- Carries one end of the lid's hinge on a pool cleaning robot. Forty thousand are needed a year, two to a robot.
- Datum: the hinge axis; sizes in mm.
- Holds a grooved pin, 4 in diameter and 12 long, which sticks out 4 into the lid's knuckle. The knuckle's face is 0.2 from the block.
- Stands in a socket of the shell, 8.2 along the axis by 10.2, centred 18 ahead of the axis. The socket's top is 11 below the axis, and its lower end 21.5 below, where the space is open.
- The shell's floor ends about 8.5 ahead of the axis; behind that the lid's tail swings down.
- A 30 N thumb press on the lid puts about 21 N downward on each block.
- Fitted by hand from above, together with the lid. Chlorinated water.

The block has to snap in and hold a pressed pin, so I mould it in acetal, which is springy and takes up little water. The mould opens along the pin's axis, so eye, arm and snaps all lie in one outline 8 mm thick.

There is no floor under the axis, so an arm carries the eye 18 mm back from the foot. At 21 N the foot sees 21 x 18 = 380 N mm, which the deep socket takes. The arm has a window, which keeps its walls even.

Two legs go down through the socket and catch under its lower end with barbs of 0.7 mm. They are about 1.7 mm thick and bend over some 9.6 mm. Pressing in strains them by 1.5 x 1.7 x 0.7 / 9.6² = 1.9 per cent, which acetal stands. Shoulders 1.5 mm wide rest on the socket's top.

The bore tapers from 4.0 to 3.91 mm and grips the pin.

The part in CadQuery (millimetres):

```python
"""Hinge block."""

import math
import cadquery as cq

WALL = 2.5
FINE = 0.6
BARB = 0.7
DUCT_TOP = 231
BASIN_Z = DUCT_TOP + 2 * WALL + 1.5
PIVOT = 4
HINGE_Z = 256.5
LUG_W = 8
LUG_FOOT = -18
LUG_FOOT_W = 10
LUG_SEAT = BASIN_Z + 8


def tan(degrees):
    return math.tan(math.radians(degrees))


def outline(corners, radii, z=0, grow=0):
    """A flat wire through corners at a height, grown outward, with each corner's own radius."""
    area = sum(a[0] * b[1] - b[0] * a[1] for a, b in zip(corners, [*corners[1:], corners[0]]))
    side = math.copysign(1, area)
    points = [cq.Vector(x, y, z) for x, y in corners]
    moved, edges = [], []
    for k, here in enumerate(points):
        a = (here - points[k - 1]).normalized()
        b = (points[(k + 1) % len(points)] - here).normalized()
        out = a.cross(cq.Vector(0, 0, side)) + b.cross(cq.Vector(0, 0, side))
        corner = here + out * (grow / (1 + a.dot(b)))
        radius = radii[k]
        if radius:
            radius += math.copysign(1, a.cross(b).z * side) * grow
        half = a.getAngle(b) / 2
        reach = radius * math.tan(half)
        middle = corner + (b - a).normalized() * (radius * (1 / math.cos(half) - 1))
        moved.append((corner - a * reach, middle, corner + b * reach))
    for k, (arc, radius) in enumerate(zip(moved, radii)):
        if radius:
            edges.append(cq.Edge.makeThreePointArc(*arc))
        edges.append(cq.Edge.makeLine(arc[2], moved[(k + 1) % len(moved)][0]))
    return cq.Wire.assembleEdges(edges)


def symmetric(right_half):
    return [*right_half, *[(-x, y) for x, y in right_half[::-1]]]


def prism(corners, height, radii, draft):
    """An outline carried up from z = 0. It narrows toward the end by the draft, and has its given size at the start."""
    first = outline(corners, radii)
    last = outline(corners, radii, height, -height * tan(draft))
    return cq.Workplane(obj=cq.Solid.makeLoft([first, last], True))


half, seat, catch = LUG_FOOT_W / 2, LUG_SEAT - HINGE_Z, BASIN_Z - WALL - 0.1 - HINGE_Z
leg = [
    (half + 1.5, seat + 2),
    (half + 1.5, seat),
    (half, seat),
    (half, catch),
    (half + BARB, catch),
    (half + BARB, catch - 0.6),
    (half - 0.5, catch - 3),
    (half - 1.5, catch - 3),
    (half - 1.7, seat - 1),
]
corners = [
    (-4.2, 4.2),
    (4.2, 4.2),
    (4.2, -4.2),
    *[(LUG_FOOT + y, z) for y, z in symmetric(leg)[:-1]],
    (LUG_FOOT - half - 1.5, seat + 6),
]
window = [
    (LUG_FOOT - 4, seat + 2.4),
    (LUG_FOOT + 5.5, seat + 4.2),
    (-4.4, -3.6),
    (-4.4, 1.2),
    (LUG_FOOT - 4, seat + 4.6),
]

# snaps into the top frame; own z is the pin's axis
hinge = (
    prism(corners, LUG_W, [4, 4, 4, *[0] * (len(corners) - 3)], FINE)
    .cut(cq.Workplane(obj=cq.Solid.makeCone((PIVOT - 0.09) / 2, PIVOT / 2, LUG_W)))
    .cut(prism(window, LUG_W, [0.8] * len(window), -FINE))
)

result = hinge
```
